The track of a pool robot must not slide off its wheel when the robot turns, and the wheel's open face needs closing. This part turns with the wheel and does both. It seats at z 0 (outward positive) on three bosses for 2.9 mm screws at radius 25. The track's inner teeth reach in to radius 73.1 and out to z 4.5, and the track's band begins at radius 77.5. A fixed panel beside the wheel leaves a 77.8 mm radius free. In the middle, a 64 mm cap sits at z 2.5 on three legs, 9 mm wide, whose barbs catch at z −6 and radius 33; under it, a 32.5 mm axle disc must stay reachable. Dragging the robot sideways over a dry deck puts about 15 N on each wheel.

To hold the track, the rim must overlap its teeth without touching the band. A 77 mm radius overlaps them by 3.9 mm, and the rim's back lies 0.8 mm outside the teeth, so they run free until the track wanders.

ASA stands the sun on this exposed face. The wall is about 2.5 mm and dished: it rises to z 10 near radius 56, runs on almost flat, and turns back at the rim to z 5.3. That shape is stiffer than a flat disc and needs no ribs.

The flat middle takes the three screws, which the cap then hides. Its 36 mm hole leaves the axle disc and screw reachable with the cover on. Slots pass the cap's legs, and a skirt behind them, 6 mm deep, gives their barbs an edge to catch. The slots run on down to z −0.6, through the 0.6 mm round at the skirt's inner root. If they ended at z 0, the round would leave a thin lip under each slot: it would reach in to radius 31.7, 0.3 mm into the way of the legs, whose outer faces lie at radius 32. A 0.65 mm seam surrounds the cap.

The part in build123d (millimetres):

```python
"""Wheel cover."""

import math
from build123d import *

WALL = 2.5
DRAFT = 0.6
SMALL = 2.9
WEB_ROOT = 1.2
CLEAR = 0.4
TEETH_X = (196, 219.5)
DISC_R, CAP_R, FACE_X = 77, 32, 225
COVER_X, COVER_SCREW_R, COVER_HOLE, CAP_LEGS, CAP_LEG_W, CAP_CATCH = 215, 25, 36, 3, 9, -6  # seat of a wheel cover, and the legs of its cap
CAP_SEAM = 0.65  # the seam round a hub cap takes the vestige of its gate
ADD = Mode.ADD
CUT = Mode.SUBTRACT


def tan(degrees):
    return math.tan(math.radians(degrees))


def cone(d, z0, z1, draft=DRAFT):
    """A round body, d across at z0, that narrows toward z1."""
    start = Plane((0, 0, z0), x_dir=(1, 0, 0), z_dir=(0, 0, z1 - z0))
    length = abs(z1 - z0)
    return Solid.make_cone(d / 2, d / 2 - length * tan(draft), length, start) if draft else Solid.make_cylinder(d / 2, length, start)


def outline(w, h, r, z=0):
    wire = Wire.make_rect(w, h, Plane.XY.offset(z))
    return wire.fillet_2d(r, wire.vertices()) if r else wire


def grown(size, by):
    w, h, r = size
    return w + 2 * by, h + 2 * by, r + by if r else 0


def block(size, z0, z1, draft=DRAFT):
    """A body of (width, length, corner radius) at z0 that narrows toward z1."""
    return Solid.make_loft([outline(*size, z0), outline(*grown(size, -abs(z1 - z0) * tan(draft)), z1)], ruled=True)


def rounded(points, rounds):
    """A polygon. rounds gives a radius to some of its corners, by their numbers."""
    face = Face(Wire.make_polygon(points))
    for k, radius in (rounds or {}).items():
        face = face.fillet_2d(radius, [face.vertices().sort_by_distance(Vector(points[k]))[0]])
    return face


def peg(d, z0, z1, mode=ADD, draft=DRAFT):
    add(cone(d, z0, z1, draft), mode=mode)


def hole(d, z0, z1):
    peg(d, z0, z1, CUT, 0)


def turned(points, mode=ADD, rounds=None):
    """Revolves a section of (radius, z) about Z."""
    add(Solid.revolve(rounded([(r, 0, z) for r, z in points], rounds), 360, Axis.Z), mode=mode)


def inside_corners(solid, width):
    """The sharp inside edges of a solid, between faces of that mean width or more."""
    sides = {}
    for face in solid.faces():
        if 2 * face.area > width * sum(edge.length for edge in face.edges()):
            for edge in face.edges():
                sides.setdefault(edge, []).append((face, edge))
    corners = []
    for (first, edge), (second, _) in (pair for pair in sides.values() if len(pair) == 2):
        a, b = first.normal_at(edge @ 0.5), second.normal_at(edge @ 0.5)
        if a.get_angle(b) > 30 and a.cross(b).dot(edge % 0.5) < 0:
            corners.append(edge)
    return corners


def blend(builder, radius, where=lambda at: True, width=4):
    """Rounds the inside corners that the part has so far. where picks among them, by the middle of each."""
    fillet([edge for edge in inside_corners(builder.part, width) if where(edge @ 0.5)], radius)


def cap_legs(points, width=CAP_LEG_W, draft=3):
    """Arcs of a section of (radius, z), where a hub cap's legs stand; they narrow downward."""
    arcs = Solid.revolve(Face(Wire.make_polygon([(r, 0, z) for r, z in points])), 360, Axis.Z)
    leg = arcs & Pos(-CAP_R, 0) * block((20, width, 0), WALL, CAP_CATCH - 4, draft)
    return [leg.rotate(Axis.Z, 360 * k / CAP_LEGS) for k in range(CAP_LEGS)]


top, edge = FACE_X - COVER_X, TEETH_X[1] + 0.8 - COVER_X
with BuildPart() as cover:
    turned([(COVER_HOLE / 2, 0), (CAP_R + 2.6, 0), (CAP_R + 2.8, edge - 2.3), (41, edge - 2.2), (57, top - 2.5), (DISC_R - 2.7, top - 2.6), (DISC_R - 2.5, edge), (DISC_R, edge),
            (DISC_R - 0.1, top - 0.2), (56.5, top), (40.5, edge + 0.3), (CAP_R + CAP_SEAM + 0.1, edge + 0.2), (CAP_R + CAP_SEAM, WALL), (COVER_HOLE / 2, WALL)], rounds={3: 20, 4: 20, 8: 3, 9: 22, 10: 18, 12: CAP_SEAM})
    turned([(CAP_R + 0.3, 0), (CAP_R + 0.37, CAP_CATCH), (CAP_R + 2.4, CAP_CATCH), (CAP_R + 2.6, 0)])  # the cap's legs catch under this skirt
    blend(cover, WEB_ROOT / 2, lambda at: at.Z < edge - 1, 0)
    with PolarLocations(COVER_SCREW_R, 3):
        hole(SMALL + CLEAR, 0, WALL)
    root = -WEB_ROOT / 2  # the slots go on through the round at the skirt's root, which would stand in the legs' way
    add(cap_legs([(CAP_R - 2.6, root), (CAP_R + 0.3, root), (CAP_R + 0.3, WALL), (CAP_R - 2.6, WALL)], CAP_LEG_W + 0.5, 0), mode=CUT)

result = cover.part
```
